- Role: the metal end of a prosthetic socket. It brings the wearer's load from the socket's wall into the alignment joint below.
- Datum: the socket's base plane, upward into the socket. The joint's dome centre lies 10.5 mm above it.
- Joint, pointing down: dome of 25 mm radius; square pyramid 16 mm across its end, which is 33 mm from the dome's centre; faces at 15 degrees; four M8 screws press with up to 14 kN each.
- Socket: carbon and glass fibre in epoxy, laid by hand. A glass sleeve covers the whole anchor, so that no carbon touches the steel and makes it corrode. Outside, the base is 56 mm across at the datum, about 64 at height 5 and 70 at height 20. Its printed lining has a round floor, 50 mm across, at height 19.5.
- Loads: 168 N m of bending and 35 N m of twist a step; rarely 500 N m.
- Nothing may work loose in years of walking. Sweat reaches the joint.
- 300 a year, each clocked to one wearer's socket.

A thread or bolted plate between socket and joint could loosen, so I turn pyramid and anchor as one piece and let the fibre lock round it. It is stainless steel 420, tempered to about 730 MPa for the screws' pressure.

- The anchor is a cup with two ribs, 54 mm across. The groove between them is 10 mm wide and 5 deep, and fibre tied into it cannot pull off either way. About 5 mm remain outside the lower rib and 8 outside the upper one for the laminate.
- The ribs' edges are broken by 0.8 mm where plies bend round them.
- Four notches, 4 mm deep, in the 3 mm lower rib take the twist: 35,000 / (4 × 25 × 12) = 29 MPa on the laminate. They lie on the diagonals, away from the walking moment.
- A recess 1.5 mm deep in the cup's mouth centres the lining.
- The cup is bored to 41 mm, and a 30 mm well runs on into the dome, both to save weight.

CAD program (build123d, mm):

```python
"""Socket pyramid, drawn upside down: the origin is the dome's centre and the pyramid points up.
The socket's base plane lies at z = 10.5, and the anchor's heights count from it toward -z."""

from math import cos, radians, sin, sqrt, tan
from build123d import *

BASE = (Align.CENTER, Align.CENTER, Align.MIN)
DOME_R = 25
DOME_FLAT = 22
PYRAMID_W = 16
PYRAMID_TOP = 33
PYRAMID_ANGLE = 15
PYRAMID_CORNER_D = 20
PYRAMID_ROOT_D = 14
PYRAMID_ROOT_R = 3.5
PYRAMID_RECESS_D = 5
EDGE = 0.5
SOCKET_ROWS = (
    (0, -28, 28, 28, 2, 2),
    (4, -32, 32, 32, 2, 2),
    (10, -34, 34, 34, 2, 2),
    (20, -35, 35, 35, 2, 2),
    (32, -37, 37, 37, 2, 2),
    (48, -41, 41, 41, 2, 2),
    (64, -49, 49, 45, 2.1, 2),
    (80, -52, 51, 48, 2.2, 2),
    (96, -53, 51, 49, 2.2, 2),
    (112, -51, 51, 50, 2.3, 2),
    (128, -48, 52, 50, 2.3, 1.9),
    (144, -46, 53, 50, 2.4, 1.9),
    (160, -45, 53, 50, 2.4, 1.9),
    (176, -48, 53, 51, 2.4, 1.9),
    (192, -54, 53, 52, 2.4, 1.9),
    (208, -53, 58, 52, 2.4, 2),
    (224, -52, 59, 51, 2.4, 2.1),
    (240, -52, 58, 49, 2.4, 2.2),
    (256, -51, 57, 47, 2.4, 2.2),
    (272, -50, 56, 46, 2.4, 2.2),
)
KNEE_ROW = 15  # above the condyles the inner wing leans out as far as the outer one leans in, so the way in keeps the knee's width
LAMINATE_END_T = 3.7
END_ROW = 4
SOCKET_SUNK = 1.5
SOCKET_DOME_D, SOCKET_BASE = 37, 10.5
ANCHOR_D, ANCHOR_CORE_D, ANCHOR_BORE_D, ANCHOR_MOUTH_D = 54, 44, 41, 52  # the groove between its two ribs is 5 deep all round
ANCHOR_BASE, ANCHOR_GROOVE, ANCHOR_TOP, ANCHOR_FLOOR = 4, (7, 17), 21, 7
ANCHOR_EDGE = 0.8  # the ribs' edges are broken where the plies bend round them
NOTCH_D, NOTCH_DEPTH = 12, 4  # on the diagonals of the lower rib, away from the walking moment
ANCHOR_WELL_D, ANCHOR_WELL = 30, 5  # it lightens the dome
SCREW_TURNS = (0, 90, 180, 270)
INNER_SIDE = [(row[3] if k <= KNEE_ROW else 2 * SOCKET_ROWS[KNEE_ROW][3] - row[3],) for k, row in enumerate(SOCKET_ROWS)]


def on_dome(r):
    """Height of the dome, and of the seat that rides on it, at radius r."""
    return sqrt(DOME_R**2 - r**2)


def pyramid_half(z):
    return PYRAMID_W / 2 - (PYRAMID_TOP - z) * tan(radians(PYRAMID_ANGLE))


def blend(rows, t, closed=False):
    """The row at t on the smooth curve that the guide rows pull along; an open curve ends in its first and last row."""
    k = int(t // 1) if closed else max(0, min(int(t), len(rows) - 2))
    f = t - k
    weights = ((1 - f) ** 3, 3 * f**3 - 6 * f**2 + 4, -3 * f**3 + 3 * f**2 + 3 * f + 1, f**3)
    if closed:
        near = [rows[(k + i) % len(rows)] for i in (-1, 0, 1, 2)]
    else:
        near = [[2 * a - b for a, b in zip(*rows[:2])], *rows, [2 * b - a for a, b in zip(*rows[-2:])]][k:k + 4]
    return [sum(w * v for w, v in zip(weights, column)) / 6 for column in zip(*near)]


def oval(angle, a, b, fullness):
    """The point at that angle of an oval with half axes a and b; a fullness of 2 is an ellipse, more is squarer."""
    c, s = cos(radians(angle)), sin(radians(angle))
    r = (abs(c / a) ** fullness + abs(s / b) ** fullness) ** (-1 / fullness)
    return r * c, r * s


def pyramid_outline(dome_d):
    """Turned outline from the dome's rim to the axis: dome, neck and the cone that rounds the pyramid's corners."""
    flat_r, top_r = on_dome(DOME_FLAT), PYRAMID_CORNER_D / 2
    with BuildLine() as outline:
        RadiusArc((dome_d / 2, on_dome(dome_d / 2)), (flat_r, DOME_FLAT), -DOME_R)
        FilletPolyline((flat_r, DOME_FLAT), (PYRAMID_ROOT_D / 2, DOME_FLAT), (top_r, PYRAMID_TOP - EDGE), radius=PYRAMID_ROOT_R)
        Polyline((top_r, PYRAMID_TOP - EDGE), (top_r - EDGE, PYRAMID_TOP), (PYRAMID_RECESS_D / 2, PYRAMID_TOP), (0, PYRAMID_TOP - PYRAMID_RECESS_D / 2))
    return outline.line


def pyramid_flanks():
    """What is cut away to leave the four faces."""
    out, top = DOME_R, PYRAMID_TOP + 1
    with BuildPart() as flank:
        with BuildSketch(Plane.XZ):
            with BuildLine():
                FilletPolyline((pyramid_half(top), top), (pyramid_half(DOME_FLAT), DOME_FLAT), (out, DOME_FLAT), radius=PYRAMID_ROOT_R)
                Polyline((out, DOME_FLAT), (out, top), (pyramid_half(top), top))
            make_face()
        extrude(amount=out, both=True)
    return [Rot(0, 0, turn) * flank.part for turn in SCREW_TURNS]


def anchor_outline():
    """The anchor's turned outside as (radius, height), from the dome's rim to the cup's mouth; the laminate is tied in between its ribs."""
    r, rib_r, core_r = SOCKET_DOME_D / 2, ANCHOR_D / 2, ANCHOR_CORE_D / 2
    (low, high), edge_r = ANCHOR_GROOVE, rib_r - ANCHOR_EDGE
    lower_rib = [(edge_r, ANCHOR_BASE), (rib_r, ANCHOR_BASE + ANCHOR_EDGE), (rib_r, low - ANCHOR_EDGE), (edge_r, low)]
    upper_rib = [(edge_r, high), (rib_r, high + ANCHOR_EDGE), (rib_r, ANCHOR_TOP), (ANCHOR_MOUTH_D / 2, ANCHOR_TOP)]
    return [(r, SOCKET_BASE - on_dome(r)), (r, ANCHOR_BASE), *lower_rib, (core_r, low), (core_r, high), *upper_rib]


def anchor_inside():
    """Its turned inside, from the recess in its mouth, which seats and centres the socket's cup, to the axis."""
    bore_r, well_r, seat = ANCHOR_BORE_D / 2, ANCHOR_WELL_D / 2, ANCHOR_TOP - SOCKET_SUNK
    return [(cup_r(seat), seat), (bore_r, seat), (bore_r, ANCHOR_FLOOR), (well_r, ANCHOR_FLOOR), (well_r, -ANCHOR_WELL), (0, -ANCHOR_WELL)]


def anchor_notches():
    """What is cut from the lower rib to key the anchor against twist."""
    with BuildPart() as notches:
        with PolarLocations(ANCHOR_D / 2 - NOTCH_DEPTH + NOTCH_D / 2, 4, start_angle=45):
            Cylinder(NOTCH_D / 2, ANCHOR_GROOVE[0] + 1, align=BASE)
    return notches.part


def socket_point(angle, row, inset=0):
    """A point of the socket's outside, or one so far inside it; the angle counts from the front."""
    z, back, front, half, n_back, n_front = blend(SOCKET_ROWS, row)
    reach, fullness = (front, n_front) if cos(radians(angle)) >= 0 else (-back, n_back)
    if sin(radians(angle)) > 0:
        half = blend(INNER_SIDE, row)[0]
    return Vector(*oval(angle, reach - inset, half - inset, fullness), z)


def cup_r(z, inset=0):
    """Radius of the laminate's conical inside between the anchor's mouth and END_ROW, or of a cone so far inside it."""
    top = socket_point(0, END_ROW, LAMINATE_END_T)
    return ANCHOR_MOUTH_D / 2 + (top.X - ANCHOR_MOUTH_D / 2) * (z - ANCHOR_TOP) / (top.Z - ANCHOR_TOP) - inset


with BuildPart() as pyramid:
    with BuildSketch(Plane.XZ):
        with BuildLine():
            add(pyramid_outline(SOCKET_DOME_D))
            Polyline(*[(r, SOCKET_BASE - z) for r, z in anchor_outline() + anchor_inside()], (0, PYRAMID_TOP - PYRAMID_RECESS_D / 2))
        make_face()
    revolve(axis=Axis.Z)
    for flank in pyramid_flanks():
        add(flank, mode=Mode.SUBTRACT)
    with Locations(Location((0, 0, SOCKET_BASE), (180, 0, 0))):
        add(anchor_notches(), mode=Mode.SUBTRACT)

result = pyramid.part
```
